Turned over on the floor, a pull-up frame becomes two arches for push-ups. This part is the soft cover where the hand rests on each arch.

The arch is a 25 mm steel tube: a level leg, a quarter bend of 90 mm radius on the centre line, and an upright leg. Take zero on the level leg where another bar crosses it. The upright leg's axis is at 230 mm. Keep 20 mm clear of zero, and stop below 165 mm on the upright leg, where a cross bar is bolted on. With the frame hung up, a door trim comes to 28 mm from the upright leg's axis on the inside of the bend.

Each hand presses with up to 540 N. The cover must not slide or twist under sweaty palms. Two per frame, 200,000 a year.

The hand can land anywhere round the bend, so the cover runs the whole way: from 40 mm on the level leg, through the quarter turn, to 105 mm up the other leg. That is about 256 mm along the centre line.

A curved moulding would need its own tool. Extruded NBR foam tube is cut straight, slid on with compressed air, and takes the curve of the steel.

The bore is 23 mm on a 25 mm tube. The stretch holds the cover along its length, so it needs no glue.

The outside is 34 mm, so its surface lies 17 mm from the axis and stays 11 mm clear of the trim. It is slim enough to close a hand around.

The model, in FreeCAD:

```python
"""Arch grip. Foam tube as fitted, but for the bore, which is drawn unstretched. It is straight until it takes the curve of the arch."""

import FreeCAD as App
import Part
from FreeCAD import Vector

TUBE_D = 25
LEG_Y = 230  # axis of the upright leg
BEND_R = 90  # on the centre line
FOAM_BORE = TUBE_D - 2  # stretched onto the tube
ARCH_D, ARCH_Y, ARCH_Z = 34, 40, 105


def ring(centre, normal):
    outer = Part.Wire(Part.makeCircle(ARCH_D / 2, centre, normal))
    inner = Part.Wire(Part.makeCircle(FOAM_BORE / 2, centre, normal))
    return Part.makeFace([outer, inner], "Part::FaceMakerBullseye")


X, Y, Z = Vector(1, 0, 0), Vector(0, 1, 0), Vector(0, 0, 1)
bend_y = LEG_Y - BEND_R

straight = ring(Vector(0, ARCH_Y, 0), Y).extrude(Vector(0, bend_y - ARCH_Y, 0))
bend = ring(Vector(0, bend_y, 0), Y).revolve(Vector(0, bend_y, BEND_R), X, 90)
upright = ring(Vector(0, LEG_Y, BEND_R), Z).extrude(Vector(0, 0, ARCH_Z - BEND_R))

grip = straight.multiFuse([bend, upright]).removeSplitter()

result = grip
Part.show(result)
```
